- Job: carries the rotating bell and the propeller of a small motor, at up to 60,000 rpm.
- Datum: the motor's mounting face, z = 0; the propeller is below.
- Two ball bearings with 1.5 mm bores, up to 0.008 under, lie from z -0.2 to -2.2 and -5.8 to -7.8. Their inner rings are 2.4 mm across. The shaft must slide into them by hand.
- A shim lies on the upper bearing, with its top at z 0. A standard E-clip, size 1.2 and 0.3 mm thick, sits on it. There is room up to z 1.5.
- The bell's aluminium cap has a 2 mm bore, from z -8.3 to -10.1.
- The plastic propeller has a 1.49 mm bore, from z -11.1 to -15.1.
- Loads: 27 mN m peak torque; 2.7 N thrust, upward.
- 20,000 a year.

At 20,000 a year, and with a collar nearly twice the shaft's diameter, I head the blank from wire, not turn it from bar. Stainless 420 can then be hardened and ground.

The collar does two jobs. The cap is pressed up against it from below, which sets the bell's height. Its upper land, 2.3 mm across, carries the thrust into the lower bearing's inner ring and touches nothing else.

The cap's seat is 2.03 mm for a 2 mm bore, a press fit. The journal is ground to 1.49 mm, so it slides into even the tightest bearing. A groove 0.4 mm wide and 1.2 mm in diameter takes the clip. It is the thinnest section, but it lies above both bearings, where no drive torque passes.

The propeller end stays at 1.5 mm, with a rolled straight knurl to bite into the plastic. At 27 mN m it sees 16 x 27 / (π x 1.5³) = 41 MPa.

CAD program (build123d, mm):

```python
"""Motor shaft."""

from math import acos, sin, tan
from build123d import *

MOTOR_H = 10.1
SHAFT_D = 1.5
STATOR_H = 3.2
STATOR_Z = -4
TUBE_END = STATOR_Z - STATOR_H
BEARING_FLANGE_T = 0.6
GROOVE_D = 1.2
GROOVE_W = 0.4
GROOVE_TOP = 0.35
SHAFT_TOP, SHAFT_TIP, SEAT_D, SEAT_PRESS = 1, -15.1, 2, 0.03
JOURNAL_D = SHAFT_D - 0.01  # ground to slide into the bearings' 1.5 bores
COLLAR_D, COLLAR_T, COLLAR_LAND = 2.8, 0.5, 2.3  # the cap is pressed up to it, and its land bears on the inner ring alone
COLLAR_TOP = TUBE_END - BEARING_FLANGE_T
SEAT_TOP = COLLAR_TOP - COLLAR_T


def shape(points, plane=Plane.XY):
    """A flat face through corners (a, b) or (a, b, radius)."""
    corners, arcs = [Vector(*p[:2]) for p in points], []
    for k, p in enumerate(points):
        here = corners[k]
        back, on = (corners[k - 1] - here).normalized(), (corners[(k + 1) % len(points)] - here).normalized()
        r, half = p[2] if len(p) > 2 else 0, acos(back.dot(on)) / 2
        arcs.append([here + back * r / tan(half), here + (back + on).normalized() * (r / sin(half) - r), here + on * r / tan(half)] if r else [here])
    edges = []
    for arc, following in zip(arcs, arcs[1:] + arcs[:1]):
        if len(arc) == 3:
            edges.append(Edge.make_three_point_arc(*arc))
        if (following[0] - arc[-1]).length > 1e-6:
            edges.append(Edge.make_line(arc[-1], following[0]))
    face = Face(Wire(edges))
    return plane * (face if face.normal_at().Z > 0 else -face)


r, seat, journal = SHAFT_D / 2, (SEAT_D + SEAT_PRESS) / 2, JOURNAL_D / 2
with BuildPart() as shaft:
    revolve(shape([(0, SHAFT_TIP), (r - 0.15, SHAFT_TIP), (r, SHAFT_TIP + 0.15), (r, -MOTOR_H), (seat - 0.1, -MOTOR_H), (seat, 0.2 - MOTOR_H), (seat, SEAT_TOP),
                   (COLLAR_D / 2, SEAT_TOP), (COLLAR_D / 2, COLLAR_TOP - 0.2), (COLLAR_LAND / 2, COLLAR_TOP), (journal, COLLAR_TOP),
                   (journal, GROOVE_TOP - GROOVE_W), (GROOVE_D / 2, GROOVE_TOP - GROOVE_W), (GROOVE_D / 2, GROOVE_TOP), (journal, GROOVE_TOP),
                   (journal, SHAFT_TOP - 0.15), (journal - 0.15, SHAFT_TOP), (0, SHAFT_TOP)], Plane.XZ), Axis.Z)

result = shaft.part
```
